- One of four wheels under a 25 t rail cart, 160 a year.
- Load: 94 kN at up to 16 rpm. A driven wheel may see 3,200 N m.
- Datum: the track's centre line. The rail is 38 kg/m; its head runs from 717.5 to 785.5, is 68 wide and is crowned to a 300 radius. The wheel's middle is at 745.
- Side play: 7.5 each way, limited by the wheel on the rail's inner side.
- A floor groove inside the rail is 60 wide and 40 deep.
- The axle is 200 above the rail.
- Shaft: 100 diameter, press fit, with a DIN 6885 key 28 x 16 x 100. A collar and a spacer hold the wheel's faces 130 apart.
- Dusty plant floor; worn wheels stop production.

The axle height gives a 400 tread. With 7.5 of play, the flange's face lies at 710, which leaves a 100 tread and a 30 thick flange within the 130 width. The flange is 25 high and fits the groove.

Under 94 kN, the tread's 200 radius on the rail's 300 crown touches over about 12 x 9. That gives about 1,600 MPa, with the highest shear some 2.5 below the surface. So I choose 42CrMo4 and harden tread and flange to about 6 deep.

At 160 a year a sand casting suits the shape. Both faces are dished, leaving a 36 web, a rim 40 thick at the face and a hub with 36 of wall. The dishes' walls slope by 7° and have 15 radii at the floor, so the pattern draws and the steel feeds.

Tread, flange, faces and bore are turned. The keyway is cut right through, and the bore is ground after hardening. An 8 radius joins tread and flange.

The part in CadQuery (millimetres):

```python
"""Wheel about its axis z. z = 0 is its middle, 745 from the track's centre line, and +z points away from that line."""

import cadquery as cq

TREAD_D, TREAD_W, WHEEL_FLANGE_H, WHEEL_FLANGE_T = 400, 100, 25, 30
FLANGE_LEAN, THROAT_R, TIP_R, RIM_BREAK = 4, 8, 8, 3
RIM_ID, HUB_D, WHEEL_WEB, DISH_LEAN, DISH_R = 320, 160, 36, 6, 15
WHEEL_BORE = 100
WHEEL_KEY = dict(w=28, h=16, length=100, t1=10, t2=6.4)  # DIN 6885 A
LEAD = 1
WHEEL_W = TREAD_W + WHEEL_FLANGE_T


def keyway(key, bore, z0, z1):
    """The room of a parallel key in a hub along z, on its +x side."""
    return (
        cq.Workplane("XY", origin=(0, 0, z0))
        .box(bore / 2 + key["t2"], key["w"], z1 - z0, centered=(False, True, False))
    )


def dish():
    """The cast hollow in the +z face of the wheel."""
    face, floor = WHEEL_W / 2, WHEEL_WEB / 2
    points = [
        (HUB_D / 2, 2 * face - floor),
        (HUB_D / 2 + 2 * DISH_LEAN, floor),
        (RIM_ID / 2 - DISH_LEAN, floor),
        (RIM_ID / 2 + DISH_LEAN, 2 * face - floor),
    ]
    section = cq.Sketch().polygon(points + points[:1]).vertices("<Y").fillet(DISH_R).reset()
    return cq.Workplane("XZ").placeSketch(section).revolve(360, (0, 0, 0), (0, 1, 0))


def wheel_section():
    """Half section of the machined wheel; the flange is at -z."""
    w, tread, tip, bore = WHEEL_W / 2, TREAD_D / 2, TREAD_D / 2 + WHEEL_FLANGE_H, WHEEL_BORE / 2
    throat = WHEEL_FLANGE_T - w
    points = [
        (bore, LEAD - w),
        (bore + LEAD, -w),
        (tip, -w),
        (tip, throat - FLANGE_LEAN),
        (tread, throat),
        (tread, w - RIM_BREAK),
        (tread - RIM_BREAK, w),
        (bore + LEAD, w),
        (bore, w - LEAD),
    ]
    return (
        cq.Sketch()
        .polygon(points + points[:1])
        .vertices(">X")
        .fillet(TIP_R)
        .reset()
        .vertices(cq.selectors.NearestToPointSelector((tread, throat, 0)))
        .fillet(THROAT_R)
        .reset()
    )


hollow = dish()

result = (
    cq.Workplane("XZ")
    .placeSketch(wheel_section())
    .revolve(360, (0, 0, 0), (0, 1, 0))
    .cut(hollow)
    .cut(hollow.mirror("XY"))
    .cut(keyway(WHEEL_KEY, WHEEL_BORE, -WHEEL_W, WHEEL_W))
)
```
